Two vacuum ejectors and a pressure switch ride on a robot's wrist, close to the suction cups they serve. With the wrist's bend axis as the origin, the only place to fix their carrier is a small cast pad, about 22 × 53 mm, with two M5 threads at x = 68, y = −42 and −14 mm. Each ejector weighs 98 g, measures 26 × 74 mm and has two M4 screws 56 mm apart; the switch weighs 45 g, measures 28 × 40 mm and has two M4 screws 30 mm apart. Two motor cables, of 8 and 5 mm, must pass through in a rubber bush for a 22 mm hole and should move little as the wrist bends; shocks reach 5 g, and the yearly need is 200.

The cables settle the layout. The nearer a point lies to the bend axis, the less it travels, so the bush hole goes 33 mm from it, at x = 26, y = 20 mm. The wrist bends by 125° either way, so the hole still moves by up to 66 mm, and the cables need slack for that. The switch sits below the hole and the two ejectors beyond it, side by side with 10 mm between them.

The farther ejector thus ends 112 mm from the edge of the pad. The plate sticks out 150 mm, and so also covers the motor that the cables feed, whose rear end lies below it at x = −78 mm. It weighs about 0.48 kg, more than what it carries. At 5 g everything together bends it with 2.5 N m at that edge, where it is 59 mm wide; in 4 mm sheet that is 16 MPa.

The same 4 mm gives the M4 screws over five turns of thread, so blocks can be changed from above without nuts. The outline, the two screw holes and the bush hole are laser cut from S355; six threads are drilled and tapped in a jig.

The part in build123d (millimetres):

```python
"""Valve plate."""

import math
from dataclasses import dataclass
from build123d import *

STOCK = 3  # on the faces of castings that are machined
PITCH = {3: 0.5, 4: 0.7, 5: 0.8, 6: 1, 8: 1.25, 10: 1.5, 12: 1.75, 14: 2, 16: 2, 20: 2.5}
TAP_DRILL = {3: 2.5, 4: 3.3, 5: 4.2, 6: 5, 8: 6.8, 10: 8.5, 12: 10.2, 14: 12, 16: 14, 20: 17.5}
CLEARANCE = {3: 3.4, 4: 4.5, 5: 5.5, 6: 6.6, 8: 9, 10: 11, 12: 13.5, 16: 17.5, 20: 22}
COUNTERBORE = {4: 8, 5: 10, 6: 11, 8: 14.5, 10: 17.5, 12: 20, 16: 26}
POINT = 118  # drills for blind holes
HARD_WASHER = (15, 8.4, 1.6)  # ISO 7092, under each M8 head that bears on a cast link of aluminium


def facing(normal, x=0.0, y=0.0, z=0.0):
    """The plane through a point that looks along an axis."""
    way = {"+X": (1, 0, 0), "-X": (-1, 0, 0), "+Y": (0, 1, 0), "-Y": (0, -1, 0), "+Z": (0, 0, 1), "-Z": (0, 0, -1)}[normal]
    return Plane(origin=(x, y, z), x_dir=(0, 1, 0) if "X" in normal else (1, 0, 0), z_dir=way)


@dataclass(frozen=True)
class Holes:
    """Like holes at points of a plane that looks out of the metal."""
    on: Plane
    at: list
    d: float
    depth: float
    blind: bool = False
    m: int = 0  # the screw that it takes
    thread: float = 0  # tapped so deep
    sunk: float = 0  # counterbored so deep
    reamed: bool = False
    fine: float = 0  # the pitch, if it isn't the coarse one
    washer: bool = False  # the counterbore takes one

    @property
    def counterbore(self):
        return HARD_WASHER[0] + 1 if self.washer else COUNTERBORE[self.m]

    def places(self, lift=0.0):
        """Where a screw's head or a pin stands."""
        return [self.on.location * Pos(x, y, lift - self.sunk) for x, y in self.at]

    def seen_from(self, plane):
        """The same pattern on another plane."""
        return [tuple(plane.to_local_coords(self.on.from_local_coords(p)))[:2] for p in self.at]


def tapped(on, at, m, reach):
    """Blind, for a screw that goes in by reach."""
    thread = math.ceil(reach + 1.5 * PITCH[m])
    return Holes(on, at, TAP_DRILL[m], math.ceil(thread + 2 * PITCH[m]), True, m, thread)


def tapped_through(on, at, m, depth, thread=0):
    return Holes(on, at, TAP_DRILL[m], depth, False, m, thread or depth)


@dataclass(frozen=True)
class Seat:
    """A round recess in a plane, open upward for over. With no depth it is a spot face."""
    on: Plane
    d: float
    depth: float = 0
    over: float = 0
    lead: float = 0


@dataclass(frozen=True)
class Pocket:
    """The same with straight sides and round corners."""
    on: Plane
    size: tuple
    r: float
    depth: float = 0
    over: float = 0


def outline(points, plane=Plane.XZ):
    """A closed polygon; on XZ it is the half section of a turned piece."""
    with BuildSketch(plane) as sketch:
        with BuildLine():
            Polyline(*points, close=True)
        make_face()
    return sketch.sketch


def turned(points):
    with BuildPart() as part:
        revolve(outline(points), Axis.Z)
    return part.part


def tool_for(feature):
    """The metal that one feature takes away, about the origin."""
    if isinstance(feature, Pocket):
        with BuildPart() as room:
            with BuildSketch(Plane.XY.offset(-feature.depth)):
                RectangleRounded(*feature.size, feature.r)
            extrude(amount=feature.depth + feature.over)
        return room.part
    r = feature.d / 2
    if isinstance(feature, Seat):
        mouth = r + feature.lead
        side = [(mouth, feature.over), (mouth, 0), (r, -feature.lead)] if feature.lead else [(r, feature.over)]
        return turned([(0, feature.over), *dict.fromkeys(side), (r, -feature.depth), (0, -feature.depth)])
    side = [(r, 0), (r, -feature.depth)]
    if feature.thread:
        side = [(feature.m / 2, 0), (feature.m / 2, -feature.thread)] + [(r, -feature.thread), (r, -feature.depth)] * (feature.depth > feature.thread)
    if feature.sunk:
        side = [(feature.counterbore / 2, 0), (feature.counterbore / 2, -feature.sunk), (r, -feature.sunk), (r, -feature.depth)]
    tip = feature.blind * r / math.tan(math.radians(POINT / 2))
    return turned([(0, 0), *side, (0, -feature.depth - tip)])


def machine(*features):
    """Cuts the features from the part that is being built."""
    tools = []
    for feature in features:
        tool = tool_for(feature)
        tools += [feature.on.location * Pos(*at) * tool for at in (feature.at if isinstance(feature, Holes) else [(0, 0)])]
    add(tools, mode=Mode.SUBTRACT)


VALVE_PAD = Pocket(facing("+Z", 68, -28, 71), (38, 68), 10, over=2 * STOCK)
VALVE_PAD_TAPS = tapped(VALVE_PAD.on, [(0, -14), (0, 14)], 5, 7)


@dataclass(frozen=True)
class Flat:
    """A piece cut from sheet: its outline, cut holes as (across, points), and tapped holes as (thread, points)."""
    t: float
    corners: list  # or a diameter
    r: float = 0
    holes: tuple = ()
    taps: tuple = ()
    window: tuple = ()  # length, width, radius
    window_at: tuple = (0, 0)

    def sketch(self):
        with BuildSketch() as sketch:
            if self.r:
                Polygon(*self.corners, align=None)
                fillet(sketch.vertices(), self.r)
            else:
                Circle(self.corners / 2)
            if self.window:
                with Locations(self.window_at):
                    RectangleRounded(*self.window, mode=Mode.SUBTRACT)
            for d, at in self.holes:
                with Locations(*at):
                    Circle(d / 2, mode=Mode.SUBTRACT)
        return sketch.sketch

    @property
    def tapped(self):
        return [tapped_through(facing("+Z", z=self.t), at, m, self.t) for m, at in self.taps]

    def solid(self):
        with BuildPart() as piece:
            extrude(self.sketch(), self.t)
            machine(*self.tapped)
        return piece.part


def around(centres, offsets):
    return [(x + dx, y + dy) for x, y in centres for dx, dy in offsets]


BUSH = 22
WRIST_BUSH_AT = (26, 20)  # the two motor cables pass through the plate here, beside the bend axis and clear of the plate's rim
EJECTORS_AT = [(-42, -18), (-6, -18)]
EJECTOR_SCREWS = [(0, -28), (0, 28)]
SWITCH_AT = (34, -38)
SWITCH_SCREWS = [(0, -15), (0, 15)]
VALVE_PLATE = Flat(4, [(-93, 22), (-93, -47), (-62, -68), (78, -60), (78, -2), (50, -2), (44, 37), (-62, 37)], 3, ((CLEARANCE[5], VALVE_PAD_TAPS.seen_from(Plane.XY)), (BUSH, [WRIST_BUSH_AT])),
                   ((4, around(EJECTORS_AT, EJECTOR_SCREWS) + around([SWITCH_AT], SWITCH_SCREWS)),))

result = VALVE_PLATE.solid()
```
